The oil trough forms the inboard wall and the floor of a slope mower's hydraulic tank, which hangs under an aluminium frame plate; the plate's underside closes the tank and is the datum. The tank is 560 mm long between its end plates, reaches 143 mm down and runs 118 mm outboard from its inboard face; an upright 3 mm aluminium wall stands on the floor's outer edge, a flat aluminium plate closes each end, and two 16 mm spigots enter the inboard wall 118 mm below the datum, 95 and 240 mm behind mid-length. It must stay oil-tight at 90 °C and 0.1 bar under shaking and hosing, and the tank has to hold at least 8 litres; we need 300 a year.

Everything around the trough is aluminium and has to be joined oil-tight, so I choose 5052-H32 sheet, which welds well to it. Wall and floor are one laser-cut blank with a single bend of 4 mm inside radius. That leaves no seam along the lower inboard edge.

The sheet is 3 mm thick. At 0.1 bar the wall spans 140 mm between floor and frame plate: 0.01 × 140² / 8 = 24.5 N mm per mm of length, over a section modulus of 1.5 mm³ per mm, gives 16 MPa. Inside, 112 × 560 × 140 mm makes 8.8 litres.

The two spigot holes are 16.3 mm, which leaves 0.15 mm all round for fitting before welding. They are cut in the flat, 10 mm clear of the bend.

The model, in FreeCAD:

```python
"""Oil trough. With its wall, its ends and the frame plate as the lid it holds 8.8 litres.

It is drawn in its place on the mower: z runs up from the ground, and the datum, the frame plate's underside, lies at z = 535.
x runs outboard from the mower's middle, y rearward from the tank's mid-length.
"""

import math
import FreeCAD as App
import Part
from FreeCAD import Vector

FRAME_Z = 535
OIL_TANK = (365, 483, 280, 392)                              # inner and outer wall, half length, floor
LEFT = Vector(-1, 0, 0)


def bent(inner, outer, top, floor, y, t, radius):
    """Section of a bent sheet, a wall and a floor, at y; radius is the inside one."""
    x, z = inner + t + radius, floor + t + radius            # centre of the bend

    def arc(r):
        d = r * math.sqrt(0.5)
        return Part.Arc(Vector(x - r, y, z), Vector(x - d, y, z - d), Vector(x, y, z - r)).toShape()

    def line(a, b):
        return Part.makeLine(Vector(a[0], y, a[1]), Vector(b[0], y, b[1]))

    return Part.Face(Part.Wire([
        line((inner, top), (inner, z)),
        arc(radius + t),
        line((x, floor), (outer, floor)),
        line((outer, floor), (outer, floor + t)),
        line((outer, floor + t), (x, floor + t)),
        arc(radius),
        line((inner + t, z), (inner + t, top)),
        line((inner + t, top), (inner, top)),
    ]))


def drill(shape, places, way, diameter, depth):
    """A hole at each place, against the way its face points."""
    return shape.cut([Part.makeCylinder(diameter / 2, depth + 1, place + way, -way) for place in places])


OIL_WALL = 3
SPIGOTS = [Vector(OIL_TANK[0], 95, OIL_TANK[3] + 25),
           Vector(OIL_TANK[0], 240, OIL_TANK[3] + 25)]       # suction, return from the valve block

inner, outer, half, floor = OIL_TANK
part = bent(inner, outer, FRAME_Z, floor, -half, OIL_WALL, 4).extrude(Vector(0, 2 * half, 0))
part = drill(part, SPIGOTS, LEFT, 16.3, 5)

result = part
Part.show(result)
```
